Task: the stiff carrier for a bearing's rubber seal lip. It stands still in the outer ring and must never come out in service. Axial sizes run outward from the plane of the balls.

The outer ring offers a shoulder at 7.2, with a bore of 60.6 mm inside it. From there to 9.2 runs a groove of 65.8 mm diameter, and from 9.2 to the end face at 10 a mouth of 65 mm. The carrier goes in through that mouth.

The rubber, bonded to the carrier, has to bridge to a turning land of 46.8 mm diameter and still flex. The ball cage comes out to 6.4. A turning slinger rim, 63.2 mm in outside diameter, dips in from outside as far as 8.3 and must not touch.

Grease pressure can reach 1 bar, which pushes outward with about 160 N. Quantity: 40,000 a year, two per bearing.

A part that enters through a 65 mm mouth and then fills a 65.8 mm groove has to grow after it is in. So the carrier is a shallow cup of soft DC01 sheet, 0.5 mm thick. It is blanked, drawn and pierced at 64.9 mm outside diameter, and drops in freely.

Its floor rests on the shoulder. The rim is then spread to lean out by 21 degrees, which is the shape shown. Its edge reaches 65.8 mm and stands 0.4 mm behind the mouth all round, so the 160 N pushes it against solid steel. The cup is 2 mm high, as long as the groove, so it has no end play.

The leaning wall also clears the slinger's rim, by about 0.4 mm at the closest point. The 50.4 mm bore leaves 1.8 mm to the turning land for the rubber to flex in. A phosphate coat helps the rubber to bond.

The part in OpenSCAD (millimetres):

```openscad
// Seal core, with its rim as set. Z = 0 is the face of the floor that rests on
// the shoulder, 7.2 from the plane of the balls; +Z runs outward.

$fn = 360;

OUTER_MOUTH_D = 65;
SEAL_GROOVE_W = 2;
SEAL_CORE_D = OUTER_MOUTH_D - 0.1;  // as drawn
SEAL_CORE_FLARE = 21;               // the lean of its rim as set
SEAL_CORE_BORE = 50.4;
SEAL_CORE_T = 0.5;
SEAL_CORE_BEND = 0.5;

flare = SEAL_CORE_FLARE;
high = SEAL_GROOVE_W;
bend_steps = 24;

// Half section of one face of a seal's cup and all inside it:
// the outer face (skin 0) or the inner (skin = its thickness).
module cup_form(skin, flare = 0) {
    bend = SEAL_CORE_BEND + SEAL_CORE_T - skin;
    deep = 3 * SEAL_GROOVE_W;
    bend_x = SEAL_CORE_D / 2 - skin - bend;
    heel = bend_x + bend * tan(45 - flare / 2);

    polygon(concat(
        [[0, skin]],
        [for (i = [0 : bend_steps])
            let (a = -90 + (90 - flare) * i / bend_steps)
            [bend_x + bend * cos(a), skin + bend + bend * sin(a)]],
        [[heel + deep * tan(flare), skin + deep], [0, skin + deep]]
    ));
}

rotate_extrude()
    intersection() {
        difference() {
            cup_form(0, flare);
            cup_form(SEAL_CORE_T, flare);
        }
        // From the bore outwards, up to the rim
        translate([SEAL_CORE_BORE / 2, 0])
            square([SEAL_CORE_D / 2, high]);
    }
```
